This part joins a quadcopter's arm tube to its motor pod. Datum: the motor axis at the height of the tube's axis; x outward, z up, in mm.
- Pod: flat face at x −55, 56 wide and 46 high, with a 38 bore on the tube's axis and M4 threads at ±23 across, ±17 high.
- Tube: 40 outside, ending at x −58. An M4×55 bolt with a 5 high nut crosses it horizontally at x −94. The tube must be held without play, yet come out.
- Leads pass from tube to pod.
- Leg brace: two plates, 12 apart about the middle, with an M3 bolt at x −69, z −32.5.
- Loads: 145 N thrust at the motor axis; in a landing, 600 N upward at x +114.
- 400 a year, for outdoor use.

A landing bends the joint at the pod's face with 600 × 0.169 = 101 N m. Ignoring the brace, the two lower screws hold that 40 mm from the flange's top edge, at about 1.3 kN each, which M4 bears. The flange is 4 mm thick, and a 2 mm spigot centres it in the pod.

The tube enters 60 mm deep and stops on a shoulder, where the bore narrows to 34 mm and still passes the leads. Round the tube the wall is 2 mm. Side ribs give flats 49 mm apart for the cross bolt's head and nut.

For a grip without play, a 1.6 mm slit opens the underside and stops short of the flange. An M3 bolt at x −108 pinches it. The ear below is 12 mm wide to fit between the brace plates, and a gap divides it into one part for pinching and one for the brace.

The slit is 18 mm deep from the ear's lower edge. A 50 mm saw, which has a 13 mm bore, would leave room for collars of only 14 mm, so the slit is cut with a 63 mm saw: round its 16 mm bore there is room for collars of up to 27 mm. The saw stops with its axis at x −90, and the slit ends 2.5 mm short of the flange.

It is milled from a 6061-T6 block, with 6.5 mm blends where barrel, ribs and ear meet. On the flange that blend would be too wide: it would thicken the ear above z −29.5, and the brace plates, which reach up to z −28.3, would foul it by 0.1 mm a side. The blend there is therefore 4.2 mm, which ends it at z −27.2.

The model, in FreeCAD:

```python
"""Arm clamp."""

import math
import FreeCAD as App
import Part
from FreeCAD import Vector

CLEAR = {2.5: 2.9, 3: 3.4, 4: 4.5}             # clearance holes for metric screws, by size
LEAD_IN = 0.5
GLUE = 0.1                     # play of the spigot in the pod's bore, on the diameter


def pairs(*half):
    """Places on the +x side, each with its mirror image."""
    return [(side * x, y) for x, y in half for side in (1, -1)]


def four(x, y, centre=0):
    return pairs((x, centre - y), (x, centre + y))


def oblong(width, length, radius, x=0, y=0):
    return [(x + i * width / 2, y + j * length / 2, radius) for i, j in ((1, -1), (1, 1), (-1, 1), (-1, -1))]


TUBE_D = 40
TUBE_GRIP = 60
PIN_FROM_END, PIN_HOLE = 36, 4.2
COLLAR_PLAN = [(24.5, -25, 12), (24.5, 32, 2), (-24.5, 32, 2), (-24.5, -25, 12)]
CLAMP_HALF = COLLAR_PLAN[0][0]
SAW_SLIT = 1.6
POD_HALF = 23
SNOUT_X, SNOUT_W, SNOUT_BORE = -55, 56, 38
SNOUT_SCREWS = four(23, 17)
CORNER_R, WIDE_CORNER_R = 4.2, 6.5              # inside corners that the cutters leave
CLAMP_D, CLAMP_END, CLAMP_FLANGE, CLAMP_RIB = 44, -118, 4, 14
CLAMP_LUG, RIB_DIMPLES, RIB_DIMPLE = (10, 9), [(-71, 0), (-81, 0)], (3, 2)
TUBE_END = CLAMP_END + TUBE_GRIP
EAR_W, EAR_Z, EAR_R, EAR_WEB_Z = 12, -32.5, 4.5, -28.5
PINCH_X, BRACE_X = -108, -69
SAW_D, SAW_Z, SAW_X = 63, -50.5, -90            # where the slitting saw stops


def corners(points):
    """For each corner of an anticlockwise outline: where its arc starts, its middle and its end."""
    out = []
    for i, (x, y, *radius) in enumerate(points):
        here = Vector(x, y, 0)
        before = (here - Vector(*points[i - 1][:2], 0)).normalize()
        after = (Vector(*points[(i + 1) % len(points)][:2], 0) - here).normalize()
        turn = math.atan2(before.cross(after).z, before.dot(after))
        inward = Vector(-before.y - after.y, before.x + after.x, 0).normalize()
        r = radius[0] if radius else 0
        reach = r * abs(math.tan(turn / 2))
        out.append((here - before * reach, here + inward * math.copysign(r / math.cos(turn / 2) - r, turn), here + after * reach))
    return out


def outline(points):
    """A face bounded by straight sides and round corners."""
    arcs, edges = corners(points), []
    for (_, _, last), (start, middle, end) in zip(arcs[-1:] + arcs, arcs):
        if (start - last).Length > 1e-6:
            edges.append(Part.LineSegment(last, start).toShape())
        if (end - start).Length > 1e-6:
            edges.append(Part.Arc(start, middle, end).toShape())
    return Part.Face(Part.Wire(edges))


def arc_about(centre, start, end):
    """The shorter arc between two points around a centre."""
    middle = (start - centre + end - centre).normalize()
    return Part.Arc(start, centre + middle * (start - centre).Length, end).toShape()


def bore(piece, places, inward, d, depth=None):
    """The piece with holes from places on its surface; right through if there is no depth."""
    for place in places:
        start = place if depth else place - inward * 500
        piece = piece.cut(Part.makeCylinder(d / 2, depth or 1000, start, inward))
    return piece


def along_arm(x):
    """The plane across an arm at x, looking outward; its x and y are the arm's y and z."""
    return App.Placement(Vector(x, 0, 0), App.Rotation(Vector(1, 1, 1), 120)).toMatrix()


def upright(y):
    """The plane at y, looking along -y; its x and y are the piece's x and z."""
    return App.Placement(Vector(0, y, 0), App.Rotation(Vector(1, 0, 0), 90)).toMatrix()


def clamp_section():
    """The tube's ring with its ear and ribs, the inside corners filled to WIDE_CORNER_R."""
    radius = CLAMP_D / 2
    reach = radius + WIDE_CORNER_R              # from the middle to the centres of the fillets
    touch = radius / reach
    ear_x = EAR_W / 2 + WIDE_CORNER_R
    ear_y = -math.sqrt(reach**2 - ear_x**2)
    # the ribs are too short for a tangent fillet: the arc ends on their corners
    rib = math.hypot(CLAMP_HALF, CLAMP_RIB / 2)
    angle = math.atan2(CLAMP_RIB / 2, CLAMP_HALF) + math.acos((reach**2 + rib**2 - WIDE_CORNER_R**2) / (2 * reach * rib))
    rib_x, rib_y = reach * math.cos(angle), reach * math.sin(angle)

    bottom = EAR_Z - EAR_R
    edges = [
        Part.LineSegment(Vector(-EAR_W / 2, bottom, 0), Vector(EAR_W / 2, bottom, 0)).toShape(),
        arc_about(Vector(0, 0, 0), Vector(rib_x, rib_y, 0) * touch, Vector(-rib_x, rib_y, 0) * touch),
    ]
    for side in (1, -1):
        ear_top = Vector(side * EAR_W / 2, ear_y, 0)
        ear_fillet = Vector(side * ear_x, ear_y, 0)
        low_fillet = Vector(side * rib_x, -rib_y, 0)
        high_fillet = Vector(side * rib_x, rib_y, 0)
        low = Vector(side * CLAMP_HALF, -CLAMP_RIB / 2, 0)
        high = Vector(side * CLAMP_HALF, CLAMP_RIB / 2, 0)
        edges += [
            Part.LineSegment(Vector(side * EAR_W / 2, bottom, 0), ear_top).toShape(),
            arc_about(ear_fillet, ear_top, ear_fillet * touch),
            arc_about(Vector(0, 0, 0), ear_fillet * touch, low_fillet * touch),
            arc_about(low_fillet, low_fillet * touch, low),
            Part.LineSegment(low, high).toShape(),
            arc_about(high_fillet, high, high_fillet * touch),
        ]
    return Part.Face(Part.Wire(Part.sortEdges(edges)[0]))


def flange_section():
    half, ear, lug = SNOUT_W / 2, EAR_W / 2, CLAMP_LUG[0] / 2
    top, bottom = POD_HALF + CLAMP_LUG[1], EAR_Z - EAR_R
    return outline([
        (half, -POD_HALF, 5), (half, POD_HALF, 5),
        (lug, POD_HALF, CORNER_R), (lug, top, 2), (-lug, top, 2), (-lug, POD_HALF, CORNER_R),
        (-half, POD_HALF, 5), (-half, -POD_HALF, 5),
        (-ear, -POD_HALF, CORNER_R), (-ear, bottom), (ear, bottom), (ear, -POD_HALF, CORNER_R),
    ])     # on the flange, the brace plates need the room


EAR_GAP = oblong(BRACE_X - PINCH_X - 16, 20, CORNER_R, (BRACE_X + PINCH_X) / 2, EAR_WEB_Z - 10)
SPIGOT_L, CLAMP_WAY = 2, 34

X, Y = Vector(1, 0, 0), Vector(0, 1, 0)
flange_x = SNOUT_X - CLAMP_FLANGE

body = clamp_section().transformed(along_arm(CLAMP_END)).extrude(X * (flange_x - CLAMP_END))
flange = flange_section().transformed(along_arm(flange_x)).extrude(X * CLAMP_FLANGE)
spigot = Part.makeCylinder((SNOUT_BORE - GLUE) / 2, SPIGOT_L, Vector(SNOUT_X, 0, 0), X)
clamp = body.fuse(flange).fuse(spigot).removeSplitter()

mouth = Vector(CLAMP_END, 0, 0)
clamp = bore(clamp, [mouth], X, TUBE_D, TUBE_GRIP)
clamp = bore(clamp, [mouth], X, CLAMP_WAY)
# a chamfer on the mouth of the bore
clamp = clamp.cut(Part.makeCone(TUBE_D / 2 + LEAD_IN, TUBE_D / 2 - 0.1, LEAD_IN + 0.1, mouth, X))
clamp = bore(clamp, [Vector(SNOUT_X, y, z) for y, z in SNOUT_SCREWS], -X, CLEAR[4], CLAMP_FLANGE)

clamp = clamp.cut(outline(EAR_GAP).transformed(upright(EAR_W)).extrude(Y * (-2 * EAR_W)))

# the upper half of the saw's path, open at the mouth
saw_end, saw_top = SAW_X + SAW_D / 2, SAW_Z + SAW_D / 2
saw = outline([(CLAMP_END - 1, SAW_Z), (saw_end, SAW_Z), (saw_end, saw_top, SAW_D / 2), (CLAMP_END - 1, saw_top)])
clamp = clamp.cut(saw.transformed(upright(SAW_SLIT / 2)).extrude(Y * -SAW_SLIT))

clamp = bore(clamp, [Vector(PINCH_X, 0, EAR_Z), Vector(BRACE_X, 0, EAR_Z)], Y, CLEAR[3])
clamp = bore(clamp, [Vector(TUBE_END - PIN_FROM_END, 0, 0)], Y, PIN_HOLE)
for side in (1, -1):
    clamp = bore(clamp, [Vector(x, side * CLAMP_HALF, z) for x, z in RIB_DIMPLES], Y * -side, *RIB_DIMPLE)

result = clamp.removeSplitter()
Part.show(result)
```
